Inside a robot's roll axis, a torch cable of 24 mm and four 5 mm leads pass through a hollow reducer whose input spins at up to 3,250 rpm. They need a lining that turns with the forearm, at no more than 65 rpm, and never touches that input. From the reducer's output face, the smallest spinning bore is 56 mm; 208 mm back, the outer face of the rear cover has a 55 mm hole. The forearm is bolted to the output face and has a recess there, 66 mm across and 3 deep. The cables twist ±190° and slide a little. Quantity: 800 a year.

The cables rub on this part all day, so it is acetal: slippery, and kind to their jackets. It is turned from tube on a centre and parted off.

Between cables and spinning bore there is little to share out. A 54 mm outside leaves 1 mm all round to the reducer's input and 0.5 mm in the cover's hole. A 2 mm wall then gives a 50 mm bore, room for the torch cable with the leads beside it. A thicker wall would only take space from the cables, since nothing loads the sleeve but their weight.

It is 210 mm long behind the output face, so it stands 2 mm out of the rear cover and the cables never meet the cover's edge. At the front, a flange 65.8 mm across and 2.9 to 2.95 thick lies in the forearm's recess. Bolting on the forearm traps it, so it needs no screws of its own. It is thinner than the recess is deep because a flange of 3 mm, turned a little over size, would hold the forearm off the output face, with the screws clamping on plastic. The play of 0.1 mm at most lets the rear end drop 0.1 × 210 / 65.8 = 0.3 mm, and the flange's fit in the recess adds 0.1 mm. That is 0.4 of the 0.5 mm in the cover's hole, and the cover's M4 screws, in 4.5 mm holes, let it sit 0.25 mm off centre, so the sleeve may brush it. At 65 rpm, which is 0.2 m/s, and under no more than the weight of sleeve and cables, acetal bears that. The spinning input, 1 mm away, stays clear. The rear end has a small chamfer, to find its way through. Inside, the bore's rear edge is rounded to 1 mm, since the cables twist and slide over it and a square edge would wear their jackets; the chamfer leaves 1.5 mm of wall there, which is enough.

The model, in FreeCAD:

```python
"""Cable sleeve."""

import FreeCAD as App
import Part
from FreeCAD import Vector

J4_OUT_Z = 24
J4_SEAT_X = 203
BARREL_BACK = 34
ELBOW_COVER_H = 15
SLEEVE_D = 54
SLEEVE_BORE = 50
SLEEVE_FLANGE_T = 2.95  # +0/-0.05: the forearm's recess is 3 deep, and the forearm must seat on the reducer
SLEEVE_EDGE_R = 1  # at the bore's rear end, where the cables twist and slide


def spun(profile):
    """A solid of revolution about z from (diameter, z) corners."""
    points = [Vector(d / 2, 0, z) for d, z in profile]
    face = Part.Face(Part.makePolygon(points + points[:1]))
    return face.revolve(Vector(0, 0, 0), Vector(0, 0, 1), 360)


SLEEVE_L = J4_SEAT_X + J4_OUT_Z - BARREL_BACK + ELBOW_COVER_H + 2

sleeve = spun([
    (SLEEVE_D - 1, -SLEEVE_L),
    (SLEEVE_D, -SLEEVE_L + 1),
    (SLEEVE_D, 0),
    (SLEEVE_D + 11.8, 0),
    (SLEEVE_D + 11.8, SLEEVE_FLANGE_T),
    (SLEEVE_BORE, SLEEVE_FLANGE_T),
    (SLEEVE_BORE, -SLEEVE_L),
])

rear_edge = [e for e in sleeve.Edges
             if isinstance(e.Curve, Part.Circle)
             and abs(e.Curve.Radius - SLEEVE_BORE / 2) < 1e-6
             and abs(e.Curve.Center.z + SLEEVE_L) < 1e-6]
sleeve = sleeve.makeFillet(SLEEVE_EDGE_R, rear_edge)

result = sleeve
Part.show(result)
```
